Design the pivot on which a toy robot's torso twists 22 degrees each way, 1.6 times a second. z is above the floor; x (left) and y (rear) are from the waist axis.

Base, ABS: a sleeve from z 44.9 to the deck at 57.3, bore 24.36 mm at its foot and 24.6 at the deck. On the deck stand two 3.6 mm pins at x ±15.5 and two 8.8 mm stops at y ±21, which must end a forced twist at 24 degrees.

Torso: its floor, up to z 59.8, has a 57 mm hole. Its two halves close round a plate at z 59.9 to 61.7; there is room to radius 32. A 2 mm key stands behind y 28.85.

An 11 mm nylon neck post turns in the centre. A 2.6 mm nylon lever fits below, top face z 44.6, with 2.6 x 8 mm thread-forming screws at y ±9.2 and holes of 2.88 mm at x 9 and 2.28 at x -9.

Loads: 90 N down, 0.34 N m. Make 100,000 a year.

The hub turns in ABS and round nylon, so it is moulded in acetal, which runs on both.

A 24 mm journal fills the sleeve with about 0.17 mm of play a side, tapering as the sleeve does. A narrow ring rests on the deck: 90 N on about 80 mm² is 1.1 MPa. Above it a 62 mm plate, 1.8 mm thick, is trapped by the torso halves and notched for the key, so it needs no screws to the torso.

Curved slots let the deck's pins pass 25 degrees each way. The slots for the two stops end sooner and meet them at 24 degrees. A twist of 0.34 N m then puts 0.34 / (2 × 0.021) = 8 N on each.

Two dowels below, 2.8 and 2.2 mm, keep the lever from going on half a turn round, and the screws just clamp it. Upside down it would fit them too, but it would then point to the rear, where the base's wall is in its way. A ring-shaped pocket between journal and bore keeps their walls at 1.2 to 1.6 mm, so they don't sink, and ribs stiffen the four spokes. The ring on the deck is thicker, 2.7 mm, and so are the ribs, 3 mm under the 1.8 mm plate. These will sink a little, but out of sight, and if half of the ring's face were hollow, the rest would still bear only a little over 2 MPa.

The model, in CadQuery:

```python
"""Waist hub. Its journal turns in the base's sleeve, its plate is trapped in the torso, and the neck post runs in its middle."""

import math
import cadquery as cq

THIN = 1.5
DRAFT, LEAST_DRAFT = 0.7, 0.56  # degrees
PLAY = 0.15  # a side, between mouldings
PILOT_D = 2.08
BOSS_D = 5.2
DECK = 57.3  # under the torso
AXLE_Y = -24
SPREAD = 0.1  # added to each centre distance
CRANK_MODULE = 1
CRANK_TEETH = 30
WAIST_THROW = 10.6  # of its crank
CRANK_X = CRANK_MODULE * CRANK_TEETH / 2 + SPREAD / 2
CRANK_REACH = math.hypot(CRANK_X, AXLE_Y)
SWING = math.degrees(math.asin(WAIST_THROW / CRANK_REACH))  # of the waist, each way
WAIST_LEVER_Z = 42
LEVER = 2.6
JOURNAL_D = 24
HUB_SCREW_Y = 9.2
HUB_DOWELS = [(9, 2.8), (-9, 2.2)]  # x, d: unlike, so that the lever can't go on half a turn round
WAIST_PLATE_Z = 59.9
WAIST_PLATE = 1.8  # thickness
WAIST_PLATE_D = 62
WAIST_OPENING_D = 57
WAIST_KEY = 2  # width
WAIST_STOP_Y, WAIST_STOP_D, OVERSWING = 21, 8.8, 2  # the stops meet so many degrees past the swing
ARM_PIN_X = 15.5
ARM_PIN_D = 3.6
POST_D = 11
WAIST = 57.7
LEAST_SLOPE = math.tan(math.radians(LEAST_DRAFT))


def block(xs, ys, tip, root):
    """A drafted rib or boss between two heights, whose sizes hold at the tip."""
    (x0, x1), (y0, y1) = xs, ys
    g = abs(root - tip) * math.tan(math.radians(DRAFT))
    return (
        cq.Workplane("XY", origin=((x0 + x1) / 2, (y0 + y1) / 2, tip))
        .rect(x1 - x0, y1 - y0)
        .workplane(offset=root - tip)
        .rect(x1 - x0 + 2 * g, y1 - y0 + 2 * g)
        .loft(ruled=True)
    )


def about(middle, half):
    return middle - half, middle + half


def turned(profile):
    """A body of revolution about Z, from its (radius, height) corners."""
    return cq.Workplane("XZ").polyline(profile).close().revolve(360, (0, 0, 0), (0, 1, 0))


def pilot(depth):
    """The cored hole for a thread-forming screw, with a lead-in."""
    r = PILOT_D / 2
    return turned([(0, -0.2), (r + 0.55, -0.2), (r, 0.35), (r - depth * LEAST_SLOPE, depth), (0, depth)])


def pin_arc(radius, middle, swing, width):
    """Room in the waist plate for a pin or a stop on the deck, so many degrees each way."""
    c, s, h = math.cos(math.radians(swing)), math.sin(math.radians(swing)), width / 2
    inner, outer = radius - h, radius + h
    return (
        cq.Workplane("XY", origin=(0, 0, WAIST_PLATE_Z - 1))
        .moveTo(outer * c, -outer * s)
        .threePointArc((outer, 0), (outer * c, outer * s))
        .threePointArc((radius * c - h * s, radius * s + h * c), (inner * c, inner * s))
        .threePointArc((inner, 0), (inner * c, -inner * s))
        .threePointArc((radius * c - h * s, -radius * s - h * c), (outer * c, -outer * s))
        .close()
        .extrude(WAIST_PLATE + 2)
        .rotate((0, 0, 0), (0, 0, 1), middle)
    )


foot, top, journal, post = WAIST_LEVER_Z + LEVER, WAIST_PLATE_Z + WAIST_PLATE, JOURNAL_D / 2, POST_D / 2 + 0.1
lean, spigot = (DECK - foot) * LEAST_SLOPE, WAIST_OPENING_D / 2 - PLAY

piece = turned([
    (post + 0.4, foot), (journal - 0.5, foot), (journal + 0.02, foot + 0.5),
    (journal + lean, DECK), (journal + 1.3, DECK), (journal + 1.35, WAIST_PLATE_Z),
    (spigot - 1.3, WAIST_PLATE_Z), (spigot - 1.25, WAIST + 0.5), (spigot - 0.05, WAIST + 0.5),
    (spigot, WAIST_PLATE_Z), (WAIST_PLATE_D / 2, WAIST_PLATE_Z), (WAIST_PLATE_D / 2, top),
    (post + 0.3, top), (post + 0.2, top - 0.5), (post, foot + 0.4),
])

core = turned([(post + 1.6, foot + THIN), (journal - 1.6, foot + THIN), (journal - 1.35, top + 1), (post + 1.35, top + 1)])
boss = block(about(0, BOSS_D / 2 + 0.1), (post, journal), foot + 9, foot)
for angle in (0, 180):
    core = core.cut(boss.rotate((0, 0, 0), (0, 0, 1), angle))
piece = piece.cut(core)

# ribs under the four spokes
rib = block((journal + 1, spigot - 0.8), about(0, 1.5), WAIST + 0.5, WAIST_PLATE_Z + 0.5)
for k in range(4):
    piece = piece.union(rib.rotate((0, 0, 0), (0, 0, 1), 45 + 90 * k))

for x, d in HUB_DOWELS:
    dowel = turned([(0, foot - 2.2), (d / 2 - 0.4, foot - 2.2), (d / 2, foot - 1.8), (d / 2, foot + 1), (0, foot + 1)])
    piece = piece.union(dowel.translate((x, 0, 0)))

for middle in (0, 180):
    piece = piece.cut(pin_arc(ARM_PIN_X, middle, SWING + OVERSWING + 1, ARM_PIN_D + 0.7))
for middle in (90, 270):
    piece = piece.cut(pin_arc(WAIST_STOP_Y, middle, SWING + OVERSWING - math.degrees(0.25 / WAIST_STOP_Y), WAIST_STOP_D + 0.5))

key = (
    cq.Workplane("XY", origin=(0, spigot + 0.3, WAIST_PLATE_Z - 1))
    .box(WAIST_KEY + 0.2, 40 - (spigot + 0.3), WAIST_PLATE + 2, centered=(True, False, False))
)
piece = piece.cut(key)

for s in (1, -1):
    piece = piece.cut(pilot(7).translate((0, s * HUB_SCREW_Y, foot)))

result = piece
```
